A reducer in a machinery skate drives two axles at once through this gear. Both axle gears have 32 teeth of module 3 and 20 degrees, are 35 mm wide and have their axes 81 mm from this one. The reducer's shaft has a straight-sided spline, 8 x 36 x 40, with 36 mm between its shoulder and a circlip. It gives 672 N m for long periods and 1,344 for moments, in both directions, at about 17 rpm. The gear is fitted to the reducer first and must then pass through a 75 mm bore. The mesh should have 0.3 mm of backlash, since the frame is welded and flexes. It runs in grease. We need 600 a year.

The centres leave 2 x 81 / 3 - 32 = 22 teeth. The tip circle is then 72 mm, which passes the 75 mm bore.

At the peak the teeth carry 1,344 / 0.033 = 41 kN, half on each mesh. On 35 mm of common width that is 20.4 kN / (35 x 3 x 0.33) = 590 MPa at the root. Soft steel would yield, so I take 16MnCr5, hobbed, carburised and hardened. The 36 mm width fills the shaft between shoulder and circlip and covers the mating gears with a little to spare.

Between spline and tooth root 9 mm of metal remain. The corners of the spline grooves have 0.5 mm radii, against cracks in the quench. Each tooth is 0.15 mm thinner than nominal; with the same on the mating gears, that makes the 0.3 backlash.

The model, in build123d:

```python
"""Pinion."""

import math
from build123d import *

MODULE = 3
PINION_TEETH = 22
BACKLASH = 0.3
PINION_W = 36
SPLINES, SPLINE_MINOR, SPLINE_MAJOR, SPLINE_W = 8, 36, 40, 7  # ISO 14, on the reducer's output shaft
CHAMFER = 0.5  # at both ends of the bore and of the tooth tips
CUT = Mode.SUBTRACT


def outline(points, plane=Plane.XZ):
    """A closed sketch; on XZ it is the half section (r, z) of a turned piece."""
    with BuildSketch(plane) as sketch:
        with BuildLine():
            Polyline(*points, close=True)
        make_face()
    return sketch.sketch


def splined(minor, major, wide, corner):
    """Section of a straight-sided spline, one tooth on +x."""
    with BuildSketch() as section:
        Circle(minor / 2)
        with PolarLocations(0, SPLINES // 2, angular_range=180):
            RectangleRounded(major, wide, corner)
    return section.sketch


def toothed(teeth):
    """Involute teeth of 20 degrees, one of them on +x."""
    pitch, angle = MODULE * teeth / 2, math.radians(20)
    base, tip, root = pitch * math.cos(angle), pitch + MODULE, pitch - 1.25 * MODULE
    involute = lambda r: math.tan(math.acos(min(base / r, 1))) - math.acos(min(base / r, 1))
    half = lambda r: (math.pi * MODULE / 2 - BACKLASH / 2) / (2 * pitch) + involute(pitch) - involute(r)
    polar = lambda r, a: (r * math.cos(a), r * math.sin(a))
    radii = [root + (tip - root) * k / 6 for k in range(7)]
    with BuildSketch() as wheel:
        with BuildLine():
            for k in range(teeth):
                a, step = 2 * math.pi * k / teeth, 2 * math.pi / teeth
                Spline(*[polar(r, a - half(r)) for r in radii])
                ThreePointArc(polar(tip, a - half(tip)), polar(tip, a), polar(tip, a + half(tip)))
                Spline(*[polar(r, a + half(r)) for r in reversed(radii)])
                ThreePointArc(polar(root, a + half(root)), polar(root, a + step / 2), polar(root, a + step - half(root)))
        make_face()
    return wheel.sketch


def ring_section(inside, outside, long, edge=CHAMFER):
    """Half section of a plain ring with its four edges broken."""
    r0, r1 = inside / 2, outside / 2
    return [(r0 + edge, 0), (r1 - edge, 0), (r1, edge), (r1, long - edge), (r1 - edge, long), (r0 + edge, long), (r0, long - edge), (r0, edge)]


KEYWAY_R = 0.5  # against cracks in the quench
HUB_SPLINE = (SPLINE_MINOR - 1, SPLINE_MAJOR + 0.4, SPLINE_W + 0.05, KEYWAY_R)
teeth = PINION_TEETH
wide = PINION_W

with BuildPart() as gear:
    extrude(toothed(teeth), wide)
    revolve(outline(ring_section(SPLINE_MINOR, MODULE * (teeth + 2) + 0.02, wide)), Axis.Z, mode=Mode.INTERSECT)
    extrude(splined(*HUB_SPLINE), wide, mode=CUT)

result = gear.part
```
